Between the two halves of a pool robot's brush roller runs a foam band that grips wet tiles. This part carries the band and turns with one half; the other half must stay free to turn at its own speed. Datum: the roller's middle plane, on its axis.

- Roller halves: closed ends at 13 mm to each side, 2.5 thick, each with four 9 mm holes on a 16 mm radius. The space behind the holes is open.
- Axle: 10 mm stainless steel, loose in both halves, running right through.
- Band: 24 mm wide, 97 mm outside, 55 mm bore before fitting, stretched on by hand.
- Drag at the band's rim: 30 N.
- It works flooded, in chlorinated water.
- 40,000 a year.

A rim, a thin web and a bored boss do the job with little plastic. The rim is 58 mm across, so the band's 55 mm bore stretches by 3 mm and grips without glue. It is 25.2 mm wide, which supports the whole band and leaves 0.4 mm to each roller half.

Two hollow dogs of 8.7 mm stand on one side only and enter two holes of that roller half, so the other half runs free. They reach 1 mm past the 2.5 mm wall. The drag gives 30 x 48.5 = 1,460 N mm, or about 45 N on each dog; at its root, 13 mm away, that bends it with about 9 MPa, which ABS carries easily.

The hub is injection moulded and parts in the middle of its 2.6 mm web, so rim and boss draft both ways. The bore is 10.2 mm over a short land in the middle and opens toward both ends, so the axle slides in.

The model, in build123d:

```python
"""Centre hub. Carries the band and the axle; its dogs enter one roller tube."""

import math
from build123d import *

DRAFT = 0.6  # usual draft of the mouldings
WALL = 2.5
CORNER, ROOT = 1.2, 0.8  # radius of the inside corners between walls, and at the roots of ribs
LAND = 2.5  # how far a core pin may go without draft
BRUSH_Y = 13
BAND_W = 24
HUB_D = 58
AXLE_D = 10
FLOOD_R, FLOOD_D = 16, 9  # holes that flood the tubes and take the hub's dogs


def slope(length, draft=DRAFT):
    return abs(length) * math.tan(math.radians(draft))


def on_level(edges, z):
    return edges.filter_by(lambda edge: all(abs((edge @ t).Z - z) < 0.01 for t in (0, 0.5, 1)))


def rounded(room, end, r=CORNER):
    """The room inside a moulding, with the edges round its top (-1) or its bottom (0) rounded."""
    return room.solid().fillet(r, room.faces().sort_by(Axis.Z)[end].edges())


def half_section(*points):
    """Half the section of a round piece, as (radius, z)."""
    return Face(Wire.make_polygon([(r, 0, z) for r, z in points]))


def peg(d, root, tip, draft=DRAFT, lead=0.0):
    """A boss or core pin along z, d across at its tip; lead widens a hole's mouth."""
    r, way = d / 2 + slope(tip - root, draft), math.copysign(1, tip - root)
    mouth = [(r + lead, root), (r, root + way * lead)] if lead else [(r, root)]
    return Solid.revolve(half_section((0, root), *mouth, (d / 2, tip), (0, tip)), 360, Axis.Z)


r, half, bore, web = HUB_D / 2, BAND_W / 2 + 0.6, AXLE_D / 2 + 0.1, 1.3
upper = [(bore, LAND), (bore + slope(half - LAND), half - 0.4), (bore + 0.5, half), (bore + 2.8, half), (bore + 3, web), (r - 2.5, web), (r - 2.3, half), (r - 0.15, half)]
with BuildPart() as hub:
    revolve(half_section(*upper, (r, 0), *[(x, -z) for x, z in upper[::-1]]), Axis.Z)
    with PolarLocations(FLOOD_R, 2, 45):
        add(peg(FLOOD_D - 0.3, 1, BRUSH_Y + WALL + 1))
    fillet(on_level(hub.edges(), web) + on_level(hub.edges(), -web), CORNER)
    with PolarLocations(FLOOD_R, 2, 45):
        add(rounded(peg(4, BRUSH_Y + WALL + 1, web), 0, ROOT), mode=Mode.SUBTRACT)

result = hub.part
```
